This is the floor of a welded box beam at the top of a shop press. A jack pushes up under the middle of the beam, so this piece is in compression: about 71 kN at the middle and 33 kN at 195 mm from it.

Measured from the middle, the box's side walls have their inner faces 30 mm to each side, and the end brackets stand at 229 mm either way. A cross stiffener stands on the piece at the middle. A reinforcing plate covers its underside out to 125 mm, and a return spring hangs from it at 147 mm each way, pulling up to 460 N.

Inside, under the roof, another reinforcement has its weld ends at 190 mm each way. We must be able to look at those welds later. The brackets' ends are shut once the press is bolted up, and damp must still get out. Hands reach underneath to hang the springs. 3,000 a year.

The outline follows from the box, 458 x 60. The choices left are thickness and openings. I take 6 mm S355: at the middle 71 kN / 360 mm² = 197 MPa, well under 355.

For inspection and venting I put a slot at 200 mm each way, 40 long and 30 wide, so the weld ends at 190 can be seen through it. It sits outside the reinforcing plate and the spring's fixing, where the force has dropped. The two 15 mm strips beside it carry 33 kN / 180 mm² = 183 MPa, less than the middle does.

The piece is cut flat, and the slots come with the same cut. A 0.4 mm chamfer round the underside, slots included, takes the sharp edge off where fingers reach.

The part in OpenSCAD (millimetres):

```openscad
// Beam bottom flange. Its slots vent the box, and let the ends of the rib's welds be inspected.

$fn = 96;

CLEAR_W = 470;
EDGE_BREAK = 0.4;  // on the open edges of pieces that are too long to tumble
WEB_X = CLEAR_W / 2;
BEAM_W = 68;
BEAM_WEB_T = 4;
BEAM_BOTTOM_T = 6;
// slots in the bottom flange, under the rib's tips
SIGHT_L = 40;
SIGHT_W = 30;
SIGHT_X = 200;
BRACKET_T = 6;
FLANGE_W = BEAM_W - 2 * BEAM_WEB_T;
BEAM_X = WEB_X - BRACKET_T;

eps = 0.01;

// Plate with its bottom edges chamfered
module plate() {
    hull() {
        translate([-BEAM_X, -FLANGE_W / 2, EDGE_BREAK])
            cube([2 * BEAM_X, FLANGE_W, BEAM_BOTTOM_T - EDGE_BREAK]);
        translate([-BEAM_X + EDGE_BREAK, -FLANGE_W / 2 + EDGE_BREAK, 0])
            cube([2 * (BEAM_X - EDGE_BREAK), FLANGE_W - 2 * EDGE_BREAK, BEAM_BOTTOM_T]);
    }
}

// Puts a child at both end centres of a slot and spans them
module slot_span() {
    hull()
        for (side = [-1, 1])
            translate([side * (SIGHT_L - SIGHT_W) / 2, 0, -eps])
                children();
}

// Slot cutter, flared at the bottom for the chamfer
module sight_slot() {
    slot_span()
        cylinder(h = BEAM_BOTTOM_T + 2 * eps, r = SIGHT_W / 2);
    slot_span()
        cylinder(h = EDGE_BREAK + 2 * eps,
                 r1 = SIGHT_W / 2 + EDGE_BREAK + eps,
                 r2 = SIGHT_W / 2 - eps);
}

difference() {
    plate();
    for (x = [-SIGHT_X, SIGHT_X])
        translate([x, 0, 0])
            sight_slot();
}
```
